A lever latch on the left side of a drone's pod pulls the canopy shut. Its barrel passes through a thin, curved plastic shell, which needs support from inside.

- Datum: the latch's axis, square to the shell, with z = 0 on the outer face.
- Shell: 4.6 mm thick, curved to a radius of roughly 300 mm across the pod and flatter along it.
- Latch barrel: 16 mm thread in a 16.5 mm hole, reaching z = −18.
- A sealing washer 24 mm wide and 2 mm thick, and a nut 4 mm high, go on from inside and need a flat seat.
- The latch's hook grips the canopy 96 mm from the axis and pulls it straight toward the axis with about 40 N, at z = −32.
- Rain and sun outside; the inside is dry.
- Thirty a year.

The hook's pull runs square to the latch's axis, 32 mm under the shell's outer face, and tips the latch with 40 N × 32 mm = 1.3 N m. Spread over the 24 mm washer alone, that is a couple of about 54 N at its edges, on a thin shell. A disc 64 mm across brings it down to about 20 N.

One face follows the shell's inner curve with 0.15 mm for adhesive; the other is flat at z = −11. That makes the disc about 6 mm thick in the middle and thinner toward the rim. Washer and nut then end at z = −17, inside the barrel's thread. The 16.5 mm hole continues the shell's.

One face is curved to match a single place on the pod, so I sinter the piece in PA12. It needs no finish inside the pod.

CAD program (CadQuery, mm):

```python
"""Left backing."""

import math
import cadquery as cq

POD_ROWS = [  # x, half width, height, depth
    (-1128, 0, 0, 0), (-1112, 165, 80, 205), (-1060, 288, 200, 312), (-950, 372, 335, 326), (-800, 414, 445, 310), (-600, 436, 522, 289),
    (-400, 442, 566, 268), (-200, 442, 586, 247), (0, 438, 574, 226), (200, 428, 533, 205), (400, 408, 464, 184), (600, 372, 371, 163),
    (800, 312, 256, 140), (1000, 210, 126, 104), (1100, 126, 60, 62), (1160, 0, 0, 0)]
FULL_TOP, FULL_BOTTOM, DRAFT = 2.3, 4.5, 3
POD_WALL = 4.6
BOND = 0.15
LATCH_AT = (664, 315)
LATCH_LEAN = 14
LATCH_HOLE = 16.5
BACKING_D, BACKING_Z = 64, -11
TAIL_X, NOSE_X = POD_ROWS[0][0], POD_ROWS[-1][0]


def sin(degrees):
    return math.sin(math.radians(degrees))


def through(ts, vs):
    """The natural cubic spline through the values vs at ts, as a function."""
    n, h = len(ts), [b - a for a, b in zip(ts, ts[1:])]
    lead, rest, bow = [1.0] * n, [0.0] * n, [0.0] * n
    for i in range(1, n - 1):
        f = h[i - 1] / lead[i - 1] if i > 1 else 0
        lead[i] = 2 * (h[i - 1] + h[i]) - f * h[i - 1]
        rest[i] = 6 * ((vs[i + 1] - vs[i]) / h[i] - (vs[i] - vs[i - 1]) / h[i - 1]) - f * rest[i - 1]
    for i in range(n - 2, 0, -1):
        bow[i] = (rest[i] - h[i] * bow[i + 1]) / lead[i]

    def at(t):
        i = min(max(sum(u <= t for u in ts) - 1, 0), n - 2)
        a, b = (ts[i + 1] - t) / h[i], (t - ts[i]) / h[i]
        return a * vs[i] + b * vs[i + 1] + ((a ** 3 - a) * bow[i] + (b ** 3 - b) * bow[i + 1]) * h[i] ** 2 / 6
    return at


def station(x):
    return math.acos(1 - 2 * (x - TAIL_X) / (NOSE_X - TAIL_X))


HALF, HIGH, DEEP = (through([station(r[0]) for r in POD_ROWS], [r[i] for r in POD_ROWS]) for i in (1, 2, 3))


def skin_point(along, turn, side):
    """along runs from 0 at the tail to pi at the nose, turn from 0 on the left to pi on the right; side is 1 above the seam and -1 below."""
    n, high = (FULL_TOP, HIGH(along)) if side > 0 else (FULL_BOTTOM, DEEP(along))
    r = (abs(math.cos(turn)) ** n + abs(math.sin(turn)) ** n) ** (-1 / n)
    z = high * r * math.sin(turn)
    return TAIL_X + (NOSE_X - TAIL_X) * (1 - math.cos(along)) / 2, (HALF(along) - z * sin(DRAFT)) * r * math.cos(turn), side * z


def skin_offset(along, turn, side, out):
    p, a, b = (skin_point(along + s, turn + t, side) for s, t in ((0, 0), (1e-5, 0), (0, 1e-5)))
    a, b = ([v - u for u, v in zip(p, q)] for q in (a, b))
    normal = (a[1] * b[2] - a[2] * b[1], a[2] * b[0] - a[0] * b[2], a[0] * b[1] - a[1] * b[0])
    return [u - side * out * v / math.hypot(*normal) for u, v in zip(p, normal)]


def solve(rising, low, high):
    for _ in range(30):
        middle = (low + high) / 2
        low, high = (middle, high) if rising(middle) < 0 else (low, middle)
    return middle


def skin_plane(x, y):
    """The tangent plane of the upper shell over a point of its plan."""
    turn = solve(lambda t: y - skin_point(station(x), t, 1)[1], 0, math.pi)
    at = cq.Vector(*skin_point(station(x), turn, 1))
    normal = cq.Vector(*skin_offset(station(x), turn, 1, 1)) - at
    return cq.Plane(at, cq.Vector(1, 0, 0) - normal * normal.x, normal)


def skin_section(x, side, out, skirt):
    points = []
    for turn in (k * math.pi / 24 for k in range(25)):
        along = solve(lambda s: skin_offset(s, turn, side, out)[0] - x, 0.001, math.pi - 0.001)
        points.append(cq.Vector(x, *skin_offset(along, turn, side, out)[1:]))
    for k in (0, -1):
        points[k] = cq.Vector(x, points[k].y + math.copysign(sin(DRAFT), points[k].y) * (skirt + side * points[k].z), -side * skirt)
    return cq.Wire.assembleEdges([
        cq.Edge.makeSpline(points, parameters=[float(k) for k in range(25)]),
        cq.Edge.makeLine(points[-1], points[0]),
    ])


def pod_body(side, out, skirt=1):
    """Half of the pod as a solid, its skin moved outward by out; it reaches a little past the seam."""
    steps = [0.035 + (math.pi - 0.095) * k / 400 for k in range(401)]
    run = [0]
    for a, b in zip(steps, steps[1:]):
        run.append(run[-1] + math.dist(skin_point(a, math.pi / 4, side), skin_point(b, math.pi / 4, side)) + 900 * (b - a))
    along = through(run, steps)
    return cq.Solid.makeLoft([skin_section(skin_offset(along(run[-1] * k / 59), math.pi / 4, side, out)[0], side, out, skirt - out / 20) for k in range(60)])


def latch_plane(side):
    return cq.Location(skin_plane(LATCH_AT[0], side * LATCH_AT[1])) * cq.Location((0, 0, 0), (0, 0, 1), side * LATCH_LEAN)


def make_right_backing():
    """Bonded under the shell, in the frame of the right latch: it spreads the cam's leverage and gives the nut a flat seat."""
    pod = pod_body(1, -POD_WALL - BOND).moved(latch_plane(-1).inverse)
    return (
        cq.Workplane("XY")
        .circle(BACKING_D / 2)
        .circle(LATCH_HOLE / 2)
        .extrude(BACKING_Z)
        .intersect(cq.Workplane(obj=pod))
    )


right = make_right_backing()

result = right.mirror("XZ")
```
